One turn of this worm must move a 40-tooth bronze wheel by one tooth in a dividing head, and the wheel must never drive it back; 400 are needed a year. The wheel has module 1.75, a 20° pressure angle, right-hand teeth cut straight across at 4.2° and its axis 47 mm from the worm's, and it pushes with up to 860 N along the worm, either way. Counted from the middle of the mesh, the 12.02 mm shaft has a shoulder at 12 mm on the crank side and ends 20 mm on the other, the chamber's wall stands at 22 mm, and nothing may reach more than 14.4 mm from the worm's axis.

The wheel's pitch radius is 35 mm, so 12 mm is left for the worm: a 24 mm pitch diameter. A single start then leads at 4.2°. It holds while friction exceeds tan 4.2° × cos 20° = 0.07, which oiled steel on bronze normally gives.

The outside is 27.5 mm, within the room. The thread is 24 mm long, because the wheel's tips cross the pitch line over √(73.5² - 70²) = 22.4 mm.

Toughened 42CrMo4 is turned from bar, with thread and bore finished in one chucking so that they run true. It isn't hardened afterwards, since that would warp the thread. It is lapped with its wheel instead.

The 12 mm bore is a light press fit against the shoulder. An 8 mm long hub of 19 mm diameter takes a 4 mm cross pin, which holds the worm when the push is away from the shoulder. Where the thread runs out at the hub it leaves a thin end, to be dressed off before lapping.

The part in CadQuery (millimetres):

```python
"""Worm."""

from math import pi, radians, tan
import cadquery as cq

MODULE = 1.75
PRESSURE = 20
WORM_PITCH_D = 24
LEAD = pi * MODULE
WORM_D, WORM_ROOT_D = WORM_PITCH_D + 2 * MODULE, WORM_PITCH_D - 2.5 * MODULE
WORM_ROOT_W = LEAD / 2 - 2.5 * MODULE * tan(radians(PRESSURE))
WORM_L = 24
WORM_HUB_D = 19
WORM_HUB_L = 8
WORM_BORE_D = 12
PIN_D = 4
WORM_END = WORM_L / 2 + WORM_HUB_L
PIN_Z = WORM_END - WORM_HUB_L / 2
EDGE = 0.5


def half(*points):
    """Half a section through the Z axis, from (radius, z) corners."""
    return cq.Workplane("XZ").polyline(points).close()


def broken(r, z0, z1, edge):
    """A cylinder's line with a chamfer at each end; edge is negative on an outside."""
    return [(r + edge, z0), (r, z0 + abs(edge)), (r, z1 - abs(edge)), (r + edge, z1)]


WORM = [(WORM_ROOT_D / 2 + 1, -WORM_L / 2), (WORM_D / 2, 1.5 - WORM_L / 2), (WORM_D / 2, WORM_L / 2), (WORM_HUB_D / 2, WORM_L / 2),
        (WORM_HUB_D / 2, WORM_END - EDGE), (WORM_HUB_D / 2 - EDGE, WORM_END)]
WORM_BORE = broken(WORM_BORE_D / 2, -WORM_L / 2, WORM_END, 0.3)

low, high = WORM_ROOT_D / 2, WORM_D / 2 + 0.3
wide = WORM_ROOT_W / 2 + (high - low) * tan(radians(PRESSURE))
helix = cq.Wire.makeHelix(LEAD, LEAD, low)
gap = half((low, -WORM_ROOT_W / 2), (high, -wide), (high, wide), (low, WORM_ROOT_W / 2)).sweep(helix, isFrenet=True)

worm = half(*WORM, *WORM_BORE[::-1]).revolve(360, (0, 0, 0), (0, 1, 0))
for turn in range(-3, 3):
    worm = worm.cut(gap.translate((0, 0, turn * LEAD)))

pin = cq.Workplane("YZ", origin=(0, 0, PIN_Z)).circle(PIN_D / 2).extrude(WORM_D, both=True)

result = worm.cut(pin)
```
